- Carries motor, gears and right wheel of a robot vacuum; swings 33° down about the motor's axis.
- Datum: that axis and the motor's face; x rearward, y up, z outboard, mm.
- Motor: can 24.4, back to z −29; boss 6.4; two M3 threads 17 apart.
- Gears, z 2.35 to 11.45: tip radius 11.4 at (12.9, 5.3) and 14.8 at (30.8, 8), on 3 mm pins; 19.8 at (53, −1). A cover closes them at z 11.6.
- Wheel bush: 10 × 4, from z −1.8, at (53, −1). Tyre: 70 across, z −0.6 to −22.6.
- Chassis: 27.7 bearing, z −29 to −26; stop block z 0.3 to 2.6, underside y 25.4, front x 17.2.
- Spring: 17 N rearward at (−3, 30), z 7.4.
- Drop switch: tip (14, 26.8), z −3.6; pressed 2 when hanging.
- Load: 45 N at the tyre.
- Grit, hair. 300,000 yearly.

The arm holds gear centres and takes knocks, so it is moulded in glass-filled PA6: an open case with a 2.2 mm floor and 1.8 mm walls, drawn toward the cover.

Since the arm swings about the motor, the sleeve round the can also serves as the inner journal. It is 27.4 across in the 27.7 bearing. The can leaves it a wall of only about 1.05 there, its thinnest place. The sleeve passes the tyre by 3.8 mm.

With the whole 45 N on this wheel, the upper stop takes about (45 × 53 − 17 × 30) / 31 = 60 N. The block meets the edge of the solid floor, not the thin wall.

One column at (−3, 30) does four jobs: the spring hooks round it, a cover screw goes into it, its rounded foot meets the block as the lower stop, and a 4.5 peg on its inboard side presses the drop switch.

The bush is pressed into a 9.91 seat against a 1.3 lip. The pins stand in 1.3 deep holes, and need the cover for their other ends.

The model, in build123d:

```python
"""Right wheel arm: the left one, mirrored. The sizes below have y up, as in the brief; in the mirrored result y points down. Origin, x and z are the brief's."""

import functools
import math
from build123d import *

def slope(angle):
    return math.tan(math.radians(angle))


def polar(r, angle, at=(0, 0)):
    x, y = tuple(at)[:2]
    return (x + r * math.cos(math.radians(angle)), y + r * math.sin(math.radians(angle)))


def heading(a, b):
    (ax, ay), (bx, by) = tuple(a)[:2], tuple(b)[:2]
    return math.degrees(math.atan2(by - ay, bx - ax))


def meet(a, ra, b, rb):
    """The point ra from a and rb from b, on the left of the line from a to b."""
    d = math.dist(a, b)
    return polar(ra, heading(a, b) + math.degrees(math.acos((ra * ra + d * d - rb * rb) / (2 * ra * d))), a)


O, SIDES = (0, 0), (1, -1)
THIN = 1.8
DRAFT, DEEP_DRAFT, LEAD_IN = 1, 0.6, 0.3
TIGHT = 0.09
CLEAR = 3.2
SMALL_BOSS = 5
SMALL_PILOT = 1.75
PINION_TEETH, FIRST_TEETH, SECOND_TEETH, OUTPUT_TEETH, CAM_TEETH = 12, 44, 48, 48, 50
FINE, MEDIUM, COARSE = 0.5, 0.6, 0.8
FIRST_CD, SECOND_CD, OUTPUT_CD, CAM_CD = (m * (PINION_TEETH + z) / 2 for m, z in ((FINE, FIRST_TEETH), (MEDIUM, SECOND_TEETH), (COARSE, OUTPUT_TEETH), (COARSE, CAM_TEETH)))
CASE_WALL = 2.2
CASE_DEPTH = 11.6
SECOND_ROOM = 15.6
OUTPUT_ROOM = 20.5
MOTOR_ROOM = 12.5
PIN_SEAT = 2.97
PIN_FOOT = 0.9
MOTOR_D = 24.4
MOTOR_BOSS = 6.4
MOTOR_PITCH = 17
TYRE_R = 35
ARM_X = 128.6
PIVOT = (-53, 36)
AXLE = (-PIVOT[0], TYRE_R - PIVOT[1])
WHEEL_B = polar(OUTPUT_CD, 158, AXLE)
WHEEL_A = meet(O, FIRST_CD, WHEEL_B, SECOND_CD)
HOOK, HOOK_R, WAIST = (-3, 30), 3.5, ((20, -36), -27.3)
ARM_SCREWS = [HOOK, polar(23.6, -50, AXLE), polar(23.6, 70, AXLE)]
AXLE_D = 6
BUSH_D = 10
BUSHES = (-1.8, 8.6)
SLEEVE_JOURNAL = 27.4
WELL_IN = 102.6
PEG_D = 4.4
BAY_X = 99.6
CUT = Mode.SUBTRACT


def band(*circles, grow=0):
    """The outline of a band round circles (centre, radius), listed anticlockwise; it passes outside of a negative radius."""
    circles = [(Vector(c), r + grow) for c, r in circles]
    ways = []
    for (a, ra), (b, rb) in zip(circles, circles[1:] + circles[:1]):
        ways.append(heading(a, b) - math.degrees(math.acos((ra - rb) / (b - a).length)))
    with BuildSketch() as s:
        with BuildLine():
            for k, (c, r) in enumerate(circles):
                sweep = (ways[k] - ways[k - 1]) % 360 - (360 if r < 0 else 0)
                ThreePointArc(*[polar(r, ways[k - 1] + f * sweep, c) for f in (0, 0.5, 1)])
                after, r_after = circles[(k + 1) % len(circles)]
                Line(polar(r, ways[k], c), polar(r_after, ways[k], after))
        make_face()
    return s.sketch


def drawn(sketch, z0, z1, draft=DRAFT, on=Plane.XY):
    """The sketch at height z0 of a plane, drawn to z1 and narrowing by the draft."""
    faces = [f if f.normal_at().Z > 0 else -f for f in sketch.faces()]
    solids = [Solid.extrude(f, (0, 0, abs(z1 - z0))) for f in faces]
    if draft:
        solids = [s.draft([f for f in s.faces() if abs(f.normal_at().Z) < 0.5], Plane.XY, draft) for s in solids]
    return [(s if z1 > z0 else s.mirror(Plane.XY)).moved(on.offset(z0).location) for s in solids]


def pad(sketch, z0, z1, draft=DRAFT, on=Plane.XY, mode=Mode.ADD):
    add([s for one in (sketch if isinstance(sketch, list) else [sketch]) for s in drawn(one, z0, z1, draft, on)], mode=mode)


def pocket(sketch, z0, z1, draft=DRAFT, on=Plane.XY):
    pad(sketch, z0, z1, draft, on, CUT)


def pins(places, d, z0, z1, draft=DRAFT, on=Plane.XY):
    """Round pins, d across at z0, narrowing toward z1."""
    high, way = abs(z1 - z0), on.z_dir * math.copysign(1, z1 - z0)
    seats = [Plane(on.from_local_coords((p[0], p[1], z0)), x_dir=on.x_dir, z_dir=way) for p in places]
    return [Solid.make_cone(d / 2, d / 2 - high * slope(draft), high, s) if draft else Solid.make_cylinder(d / 2, high, s) for s in seats]


def boss(places, d, z0, z1, draft=DRAFT, on=Plane.XY):
    add(pins(places, d, z0, z1, draft, on))


def hole(places, d, z0, z1, draft=0, on=Plane.XY):
    add(pins(places, d, z0, z1, draft, on), mode=CUT)


def seat(places, d, z0, z1, on=Plane.XY):
    """A straight bore from z0 to z1, with a lead-in at z0."""
    hole(places, d, z0, z1, 0, on)
    hole(places, d + 2 * LEAD_IN, z0, z0 + math.copysign(LEAD_IN, z1 - z0), 45, on)


def pilot_holes(places, d, z0, z1):
    """Straight where the screw cuts its thread, drafted beyond."""
    grip = z0 + math.copysign(2.4 * d, z1 - z0)
    hole(places, d, z0, grip)
    hole(places, d, grip, z1, DRAFT)


def motor_screws(motor, gear, pitch=MOTOR_PITCH):
    return [polar(pitch / 2, heading(motor, gear) + s * 90, motor) for s in SIDES]


def arm_outline(grow):
    return band((O, MOTOR_ROOM), WAIST, (AXLE, OUTPUT_ROOM), (WHEEL_B, SECOND_ROOM), grow=grow)


def hook_outline():
    return band(((-1, 8), 7), (HOOK, HOOK_R))


@functools.cache
def make_left_wheel_arm():
    journal = WELL_IN + 0.3 - ARM_X
    with BuildPart() as p:
        pad(arm_outline(THIN), 0, CASE_DEPTH, DEEP_DRAFT)
        pad(hook_outline(), 0, 3)
        boss([HOOK], PEG_D + 0.1, 0, -5.5)
        boss(ARM_SCREWS, SMALL_BOSS + 0.3, 0, CASE_DEPTH)
        pocket(arm_outline(0), CASE_DEPTH, CASE_WALL, DEEP_DRAFT)
        pilot_holes(ARM_SCREWS, SMALL_PILOT, CASE_DEPTH, 1.5)
        # The sleeve round the motor is the inner journal of the arm
        boss([O], 2 * (MOTOR_ROOM + THIN) - 0.1, 0, journal, 0.75)
        boss([O], SLEEVE_JOURNAL, journal, BAY_X + 0.2 - ARM_X, 0)
        hole([O], MOTOR_D + 0.9, BAY_X + 0.2 - ARM_X, 0, 0.75)
        hole([O], MOTOR_BOSS + 0.1, 0, CASE_WALL)
        hole(motor_screws(O, WHEEL_A), CLEAR, 0, CASE_WALL)
        boss([AXLE], BUSH_D + 4, 0, BUSHES[0] - 1.3)
        seat([AXLE], BUSH_D - TIGHT, CASE_WALL, BUSHES[0])
        hole([AXLE], AXLE_D + 1, 0, BUSHES[0] - 1.3)
        hole([WHEEL_A, WHEEL_B], PIN_SEAT, CASE_WALL, PIN_FOOT)
    return p.part


result = mirror(make_left_wheel_arm(), Plane.XZ)
```
